- The turning half of a water swivel, with an 80 mm waterway at up to 12 bar. One robot has two, for slew and elevation; one part must serve both. 200 a year.
- Datum: the housing's foot, z = 0; angles at slew 0°, elevation 43°.
- Housing: 90 mm rotary seal at z 1 to 8, weep hole at z 11, bore 90.3 mm up to z 19.
- Worm wheel: 96 mm bore, 6 mm key, z 28 to 59, 120 N m.
- Crossed roller bearing: 100 × 140 × 16 mm from z 59.
- Cover: 108.3 mm bore, z 76 to 84. Stop grooves for an 8 mm pin in its top at radius 62: 0° to 180° for slew, 195.5° to 300.5° for elevation.
- Bend: 140 mm flange at z 95, plain face, 86 × 3 mm recess, five M8 screws on 124 mm at 20°, 160°, 215°, 270°, 325°.
- A switch with an 8 mm face at radius 71 must see no steel between 30° and 75° of the rim.
- Thrust out of the housing: 7.6 kN.

Everything has to slide on from one end, so the outside steps down from the flange: 108 mm collar, 100 mm bearing journal, 96 mm wheel seat, M95 × 1.5 thread, 90 mm nose. A nut on that thread clamps wheel and inner ring against the collar, and it is what holds the 7.6 kN. The part is turned from 304 hollow bar, since water runs through it.

The nose has a shallow groove at the weep hole, so leakage finds its way out, and behind it an O-ring groove as a second seal. That leaves a wall of 2.65 mm, stressed to 1.2 × 40 / 2.65 = 18 MPa. Another groove in the collar keeps dust out of the bearing.

The 10 mm flange has an O-ring groove, a spigot and five M8 threads. Two pin holes, at 90° and 242.5°, let the same part stop either axis. A notch 4 mm deep in the rim blanks the switch; on the slew it does nothing. It has to clear the whole face, not only its middle: with a NOTCH_ARC of 47° its edge would lie at 75.3°, so at 75° nearly half of the switch's face would already have steel before it, and the switch could close up to 3° too soon. NOTCH_ARC is therefore 51°; that puts the edge at 79.3°, past the 78.2° to which the face reaches.

CAD program (CadQuery, mm):

```python
"""Spindle."""

import math
import cadquery as cq

RB10016 = (100, 140, 16)
JOURNAL_FIT = 0.01
DOWEL_FIT = 0.02
SLIP_FIT = 0.02
BORE = 80
PILOT_D = 86
PILOT_H = 3
GROOVE_W = 4
GROOVE_H = 2.3
SWIVEL_H = 95
SPINDLE_FLANGE, SPINDLE_PCD, SPINDLE_ANGLES = 140, 124, (20, 160, 215, 270, 325)  # no screw lies under the bend, so a straight key reaches each
NOSE_D = 90
NOSE_PLAY = 0.3
COLLAR_D = 108
RACE_Z = 59
WHEEL_SEAT = 96
NUT_THREAD = 95
NUT_H = 7
PIN_D = 8
PIN_ANGLES = (90, 242.5)
FACE_W = 20
WORM_Z = 38
NOTCH_FROM, NOTCH_ARC, NOTCH_DEPTH, NOTCH_CUTTER = 26, 51, 4, 6  # up to 30 degrees of elevation the whole face of the elevation switch faces this notch, not the rim


def polar(r, angle):
    return r * math.cos(math.radians(angle)), r * math.sin(math.radians(angle))


def circle_of(d, angles):
    return [polar(d / 2, a) for a in angles]


def lathe_section(*corners):
    """The half section of a round piece, from its corners (diameter, z) or (diameter, z, chamfer)."""
    points, ring = [], [cq.Vector(c[0] / 2, c[1]) for c in corners]
    for k, (corner, here) in enumerate(zip(corners, ring)):
        beside = (ring[k - 1], ring[(k + 1) % len(ring)])
        points += [here + (p - here).normalized() * corner[2] for p in beside] if len(corner) > 2 else [here]
    return cq.Workplane("XZ").polyline(points).close()


def key_place(key, d):
    """The floor of a keyseat on a shaft along z."""
    return cq.Plane((d / 2 - key[1] / 2 - 1, 0, key[3]), (0, 0, 1), (1, 0, 0))


WHEEL_FROM = WORM_Z - FACE_W / 2
RACE_TOP = RACE_Z + RB10016[2]
SPINDLE_UNDER = SWIVEL_H - 10
WHEEL_KEY = (6, 6, 25, 45)
SWIVEL_JOURNAL = RB10016[0] + JOURNAL_FIT
SPINDLE_SCREWS = circle_of(SPINDLE_PCD, SPINDLE_ANGLES)
PIN_HOLES = circle_of(SPINDLE_PCD, PIN_ANGLES)
WEEP_Z = 11
BACK_SEAL_Z = 16.5
DUST_SEAL_Z = 80
NOTCH_R = (SPINDLE_FLANGE + NOTCH_CUTTER) / 2 - NOTCH_DEPTH


def ring_groove(d, root, z, width=GROOVE_W):
    return [(d, z - width / 2), (root, z - width / 2), (root, z + width / 2), (d, z + width / 2)]


seat, pilot, nut = WHEEL_SEAT - SLIP_FIT, SWIVEL_H + PILOT_H - 0.5, WHEEL_FROM - NUT_H
spindle = lathe_section(
    (BORE, 0.5), (NOSE_D, 0.5, 0.8),
    *ring_groove(NOSE_D, NOSE_D - 4, WEEP_Z, 3),
    *ring_groove(NOSE_D, NOSE_D + NOSE_PLAY - 5, BACK_SEAL_Z),
    (NOSE_D, nut), (NUT_THREAD, nut, 1),
    (NUT_THREAD, WHEEL_FROM), (NUT_THREAD - 2.4, WHEEL_FROM),
    (NUT_THREAD - 2.4, WHEEL_FROM + 3), (seat, WHEEL_FROM + 3),
    (seat, RACE_Z + 0.5), (SWIVEL_JOURNAL, RACE_Z + 0.5, 0.8),
    (SWIVEL_JOURNAL, RACE_TOP), (COLLAR_D, RACE_TOP, 0.5),
    *ring_groove(COLLAR_D, COLLAR_D + 0.3 - 5, DUST_SEAL_Z),
    (COLLAR_D, SPINDLE_UNDER), (SPINDLE_FLANGE, SPINDLE_UNDER, 0.5),
    (SPINDLE_FLANGE, SWIVEL_H, 0.5), (PILOT_D - 0.1, SWIVEL_H),
    (PILOT_D - 0.1, pilot, 0.5), (BORE, pilot),
).revolve(360, (0, 0, 0), (0, 1, 0))

top = cq.Workplane("XY", origin=(0, 0, SWIVEL_H))
groove = top.circle(90 / 2 + GROOVE_W).circle(90 / 2).extrude(-GROOVE_H)
screws = top.pushPoints(SPINDLE_SCREWS).circle(8 / 2).extrude(SPINDLE_UNDER - SWIVEL_H)
pins = top.pushPoints(PIN_HOLES).circle((PIN_D - DOWEL_FIT) / 2).extrude(SPINDLE_UNDER - SWIVEL_H)

inner, outer = NOTCH_R - NOTCH_CUTTER / 2, NOTCH_R + NOTCH_CUTTER / 2
notch_mid, notch_to = NOTCH_FROM + NOTCH_ARC / 2, NOTCH_FROM + NOTCH_ARC
notch = (
    cq.Workplane("XY", origin=(0, 0, SPINDLE_UNDER))
    .moveTo(*polar(inner, NOTCH_FROM))
    .threePointArc(polar(inner, notch_mid), polar(inner, notch_to))
    .tangentArcPoint(polar(outer, notch_to), relative=False)
    .threePointArc(polar(outer, notch_mid), polar(outer, NOTCH_FROM))
    .tangentArcPoint(polar(inner, NOTCH_FROM), relative=False)
    .close()
    .extrude(SWIVEL_H - SPINDLE_UNDER)
)
keyseat = (
    cq.Workplane(key_place(WHEEL_KEY, WHEEL_SEAT))
    .slot2D(WHEEL_KEY[2], WHEEL_KEY[0])
    .extrude(WHEEL_KEY[1])
)

result = spindle.cut(groove).cut(screws).cut(pins).cut(notch).cut(keyseat)
```
